Cooling water for a firefighting robot runs round its deck in an 18 mm rail, and this piece takes it round a rear corner. Measured from the point where the rear and side centrelines would cross at right angles, the tube stops inside two press tees lie 166 mm along the rear and 112 mm along the side; each tee grips the last 10 mm. Inside the corner stands a hoop leg about 43 mm across, 54 mm in from the side line and 63 mm from the rear line. Two screws that need a key from above sit 24 mm in from the side line, 41 and 85 mm from the rear line. Pressure is 16 bar, near fire. Eighty a year.

One bent tube replaces an elbow and two more joints, each of which could leak beside the fire. It is 18 × 1.5 mm stainless 304, which the tees can be pressed on and which needs no paint. At 16 bar the hoop stress is 1.6 × 15 / (2 × 1.5) = 8 MPa.

The bend has a centreline radius of 60 mm and so runs almost concentrically round the hoop leg, about 22 mm clear of it. Both screws stay open from above. With a 100 mm radius the tube would lie right over the nearer one.

After the bend 106 mm of straight tube are left on the rear leg and 52 mm on the side leg. The tees need only 10 mm, so they grip round tube, well away from any flattening by the bend.

The model, in FreeCAD:

```python
"""Rail corner. The rear and side centrelines cross at x = 296, y = 42, z = 0; from there the rear leg runs toward -x and the side leg toward +y."""

import FreeCAD as App
import Part
from FreeCAD import Vector

RAIL_D = 18
RAIL_WALL = 1.5
RAIL_R = 60
RAIL_X = 296
RAIL_Y = 42
TEE_X, TEE_YS, TEE_STOP = 124, (160, 440, 720), 6


def bent(points, r, d):
    """A rod from -x that turns through a bend of radius r toward +y."""
    start, corner, end = points
    bend_start = corner - Vector(r, 0, 0)
    bend_end = corner + Vector(0, r, 0)
    centre = corner + Vector(-r, r, 0)

    rear = Part.makeCylinder(d / 2, bend_start.x - start.x, start, Vector(1, 0, 0))
    profile = Part.Face(Part.Wire(Part.makeCircle(d / 2, bend_start, Vector(1, 0, 0))))
    bend = profile.revolve(centre, Vector(0, 0, 1), 90)
    side = Part.makeCylinder(d / 2, end.y - bend_end.y, bend_end, Vector(0, 1, 0))
    return rear.fuse([bend, side]).removeSplitter()


RAIL_CORNER = [
    Vector(TEE_X + TEE_STOP, RAIL_Y, 0),
    Vector(RAIL_X, RAIL_Y, 0),
    Vector(RAIL_X, TEE_YS[0] - TEE_STOP, 0),
]

outer = bent(RAIL_CORNER, RAIL_R, RAIL_D)
inner = bent(RAIL_CORNER, RAIL_R, RAIL_D - 2 * RAIL_WALL)

result = outer.cut(inner)
Part.show(result)
```
